A thruster must come off its mount with two screws and one plug. This adapter stays on the mount. Datum: the mount's end face, z toward the thruster.

- Mount: 70 mm tube end with a 30 mm bore and places for four M6 screws on a 40 mm square.
- Thruster foot: a bar 26 mm wide (y) and 116 mm long (x), its face at z = 12, with two M8 clearance holes at x = ±48.
- A socket plate, 42 × 22 mm with fully round ends, stands 4 mm out of the foot; its 22 mm plug continues into the bore.
- Thrust of 110 N acts along y, either way, at z = 128.
- Sea water to 1000 m, next to anodised aluminium.
- Five per vehicle, 25 a year.

The screws that release the thruster sit 48 mm out, so the flange is an 80 mm disc with two ears, 116 mm over all. It is milled from 15 mm flat 6061-T6 and anodised, the same metal as its neighbours.

A slot 3 mm deep and 26.1 mm wide takes the foot. Its flanks carry the thrust, so the screws only pull: 110 × 0.116 / 0.013 = 980 N, or 490 N each. The ears are 12 mm thick below the slot and tapped through, one and a half diameters of M8.

The four M6 heads sink into 11 mm counterbores beside the slot, over an 8 mm floor. They share 14 N m, with about 120 N in each of the two most loaded.

In the middle a 44 × 24 mm window clears the socket plate by 1 mm all round, and a 30 mm hole passes the plug. A lug on one side has a 10 mm hole.

The part in build123d (millimetres):

```python
"""Thruster flange."""

from functools import cache
from math import hypot
from build123d import *

CLEAR = {3: 3.4, 4: 4.5, 5: 5.5, 6: 6.6, 8: 9, 16: 16.5}
COUNTERBORE = {5: 10, 6: 11, 8: 15}
LEAD_HOLE = 30
YOKE_T = 26
EAR_Y = 48
EAR_END = 58
FLANGE_R, FLANGE_T, FLANGE_SLOT, FLANGE_FLOOR, FLANGE_EAR_W, FLANGE_LUG, MOUNT_SQUARE = 40, 15, 3, 8, 24, 44, 40
SOCKET_PLATE = (42, 22, 4)
Z = Vector(0, 0, 1)
DOWN = (Align.CENTER, Align.CENTER, Align.MAX)
BOTH = (-1, 1)


def seat(point, normal):
    return Plane(origin=point, z_dir=normal).location


def on(normal, *points):
    """Places on a face that looks along normal."""
    return Locations(*[seat(p, normal) for p in points])


def corners(x, y):
    return [(i * x, j * y) for i in BOTH for j in BOTH]


def square(side):
    return corners(side / 2, side / 2)


def drill(d, depth):
    Cylinder(d / 2, depth, align=DOWN, mode=Mode.SUBTRACT)


def rounded(sketch, radius, where):
    """Rounds the corners of a sketch that where(x, y) picks."""
    fillet([v for v in sketch.vertices() if where(v.X, v.Y)], radius)


FLANGE_SLOT_W, LUG_HOLE = YOKE_T + 0.1, 10


@cache
def make_thruster_flange():
    """z = 0 is screwed to the mount. A slot takes the yoke's foot, whose two screws lie outside pod and duct, and a window its socket."""
    with BuildPart() as piece:
        with BuildSketch() as plan:
            Circle(FLANGE_R)
            SlotOverall(2 * EAR_END, FLANGE_EAR_W)
            SlotCenterPoint((0, -FLANGE_LUG / 2), (0, -FLANGE_LUG), FLANGE_EAR_W)
            rounded(plan, 6, lambda x, y: abs(hypot(x, y) - FLANGE_R) < 0.001)
            SlotOverall(SOCKET_PLATE[0] + 2, SOCKET_PLATE[1] + 2, mode=Mode.SUBTRACT)
        extrude(amount=FLANGE_T)
        with Locations((0, 0, FLANGE_T)):
            Box(3 * EAR_END, FLANGE_SLOT_W, FLANGE_SLOT, align=DOWN, mode=Mode.SUBTRACT)
        for d, points in ((LEAD_HOLE, [(0, 0)]), (LUG_HOLE, [(0, -FLANGE_LUG)]), (8, [(s * EAR_Y, 0) for s in BOTH]), (CLEAR[6], square(MOUNT_SQUARE))):
            with on(-Z, *points):
                drill(d, FLANGE_T)
        with on(Z, *[(*p, FLANGE_T) for p in square(MOUNT_SQUARE)]):
            drill(COUNTERBORE[6], FLANGE_T - FLANGE_FLOOR)
    return piece.part


result = make_thruster_flange()
```
